A wiring box on our robot starts as a U-shaped steel tray: 172 mm wide and 90 mm high outside, 2 mm thick, open at both ends. One end takes the cable glands. You close the other, where no cable passes.

The joint must be watertight for IP65 and last on a moving arm. The tray's floor lies on a flat casting pad, so nothing may reach below it. A gasket 176 mm wide presses on the top edges, so your top has to be level with the tray's. Lengthwise you have 2 mm. The finished box is painted. Two per robot, 600 a year.

With no cables to pass, this is a plain rectangle, laser-cut from 2 mm DC01 and welded on all round the tray's end.

It has the tray's own thickness and steel, so both edges melt alike under the TIG torch and the thin sheet is less likely to burn through. Two millimetres also uses up the length allowed.

The width is 176 mm, 2 mm beyond each wall. That small step gives the weld a corner to lie in along both walls, and matches the gasket's width. The height is exactly 90 mm: the lower edge ends level with the tray's floor, so the box lies flat on its pad, and the upper edge continues the sealing rim. Along the floor there is thus no step, and a bead on the outside would lift the box off its pad. Weld that seam from inside the tray, and carry the bead round the bends and up both walls to the rim. If it stopped short, water from under the floor could creep between plate and tray, behind the outer welds, and come out inside above the bead's end. There are no holes or bends, so nothing else can leak.

The model, in OpenSCAD:

```openscad
// Blank end.

$fn = 96;

SHEET_T = 2;
JUNCTION_SIZE = [360, 172, 90];

thickness = SHEET_T;

translate([-(JUNCTION_SIZE[1] + 4) / 2, 0, 0])
    cube([JUNCTION_SIZE[1] + 4, JUNCTION_SIZE[2], thickness]);
```
